- Cantilever that carries a container's corner out from a vehicle's girder.
- Datum: outer face of the girder web, at its lower edge; x outward, z up.
- The deck lies on top at z 473. The edge beam's inner face is at x 1,015, and its 100 mm wide flange has its top at z 277.
- Corner load: 98 kN at x 660, doubled in a hard landing.
- Four of them also rest on a jacking post, with a cap 220 wide and its top at z 277: 75 kN. There a skirt takes the edge beam's place, its inner face also at x 1,015, and the cap lies against it.
- Cabinet and tanks hang from M16 bolts at x 525, 635, 750 and 860, z 345. Their roofs reach z 190 from x 430 outward.
- Cable grommets, 110 mm: x 140 and 320, z 335.
- 840 a year.

Bending grows toward the girder, so the plate does too: 473 mm deep at the web and 196 at the tip. It is laser cut from 20 mm S355.

The lower edge rises to a knee at x 410, z 215, rounded to 200 mm, which keeps it above the hung boxes. Near the tip it runs level at z 277 for 230 mm, so edge flange and post cap both bear flat.

Under a box the weakest sections are at the two grommet holes, which are about equal. At the outer one the moment is 98 kN × 0.34 m = 33 kN m, and the net modulus about 280,000 mm³: 119 MPa, or 238 in a hard landing. Jacking gives about 163 MPa at the knee.

The four hanging holes are tapped M16 in a jig after welding, so cabinet and tanks can be bolted on from one side. Both top corners are cut by 20 mm. The piece is flat, so one outline serves both sides.

The model, in build123d:

```python
"""Outrigger, drawn flat: x runs outward, y is up (the brief's z), and the thickness lies along z."""

import math
from build123d import *

WIDTH = 3000
LOADING_Z = 1700
SIDE_X = WIDTH / 2
PAD_T, DECK_T = 30, 12
DECK_Z = LOADING_Z - PAD_T
UNDER_Z = DECK_Z - DECK_T
EDGE_T = 15
EDGE_Z = 1450
EDGE_X = SIDE_X - EDGE_T
EDGE_FLANGE_T = 12
POST_W = 210
GIRDER_X = 380
GIRDER_W = 180
GIRDER_Z = 1160
FLANGE_T = 25
WEB_Z = GIRDER_Z + FLANGE_T
WEB_H = UNDER_Z - WEB_Z
OUTER_X = GIRDER_X + GIRDER_W / 2
RIB_T = 20
OUTRIGGER_KNEE_X = 880
OUTRIGGER_KNEE_Z = 1400
WAY_X = (610, 790)
WAY_Z = 1520
WAY_D = 110
LUG_X = (1050, 1275)
LUG_PITCH = 110
LUG_HOLE_Z = 1530
CUT = Mode.SUBTRACT


def polar(r, angle):
    return r * math.cos(math.radians(angle)), r * math.sin(math.radians(angle))


def without_round_ends(corners):
    """The same outline, with two rounded corners for each round end."""
    turn = 1 if sum(a[0] * b[1] - a[1] * b[0] for a, b in zip(corners, corners[1:] + corners[:1])) >= 0 else -1

    def normal(a, b):
        ra, rb = (c[2] if len(c) == 4 else 0 for c in (a, b))
        return math.degrees(math.atan2(b[1] - a[1], b[0] - a[0]) - turn * math.acos((ra - rb) / math.dist(a[:2], b[:2])))

    plain = []
    for before, corner, after in zip(corners[-1:] + corners, corners, corners[1:] + corners[:1]):
        if len(corner) < 4:
            plain.append(corner)
            continue
        x, y, r, _ = corner
        first = normal(before, corner)
        step = turn * (turn * (normal(corner, after) - first) % 360) / 4
        plain += [(x + dx, y + dy, r) for dx, dy in (polar(r / math.cos(math.radians(step)), first + k * step) for k in (1, 3))]
    return plain


def outline(corners):
    """A face through (x, y) corners. A third number rounds that corner or, if negative, chamfers it."""
    corners = without_round_ends(list(corners))
    points, legs = [Vector(*c[:2]) for c in corners], []
    for k, (corner, point) in enumerate(zip(corners, points)):
        size = corner[2] if len(corner) > 2 else 0
        back, on = (points[k - 1] - point).normalized(), (points[(k + 1) % len(points)] - point).normalized()
        half = math.radians(back.get_angle(on)) / 2
        reach = size / math.tan(half) if size > 0 else -size
        middle = point + (back + on).normalized() * (size / math.sin(half) - size) if size > 0 else None
        legs.append((point + back * reach, middle, point + on * reach))
    edges = []
    for (start, middle, end), (following, _, _) in zip(legs, legs[1:] + legs[:1]):
        if (end - start).length > 1e-6:
            edges.append(Edge.make_line(start, end) if middle is None else Edge.make_three_point_arc(start, middle, end))
        if (following - end).length > 1e-6:
            edges.append(Edge.make_line(end, following))
    face = Face(Wire(edges))
    return face if face.normal_at().Z > 0 else -face


def plate(shape, t, holes=(), windows=()):
    """A flat plate on z = 0 from its corners or diameter, with round holes (x, y, d) and windows."""
    with BuildPart() as part:
        with BuildSketch():
            if isinstance(shape, list):
                add(outline(shape))
            else:
                Circle(shape / 2)
            for window in windows:
                add(outline(window), mode=CUT)
            for x, y, d in holes:
                with Locations((x, y)):
                    Circle(d / 2, mode=CUT)
        extrude(amount=t)
    return part.part


def sized(points, d):
    return [(x, y, d) for x, y in points]


tip, tip_z = EDGE_X - OUTER_X, EDGE_Z + EDGE_FLANGE_T - WEB_Z
corners = [(0, 0), (25, 0), (OUTRIGGER_KNEE_X - OUTER_X, OUTRIGGER_KNEE_Z - WEB_Z, 200), (tip - POST_W - 20, tip_z), (tip, tip_z), (tip, WEB_H, -20), (0, WEB_H, -20)]
ways = [(x - OUTER_X, WAY_Z - WEB_Z) for x in WAY_X]
lugs = [(x + s * LUG_PITCH / 2 - OUTER_X, LUG_HOLE_Z - WEB_Z) for x in LUG_X for s in (-1, 1)]

result = plate(corners, RIB_T, sized(ways, WAY_D) + sized(lugs, 16))
```
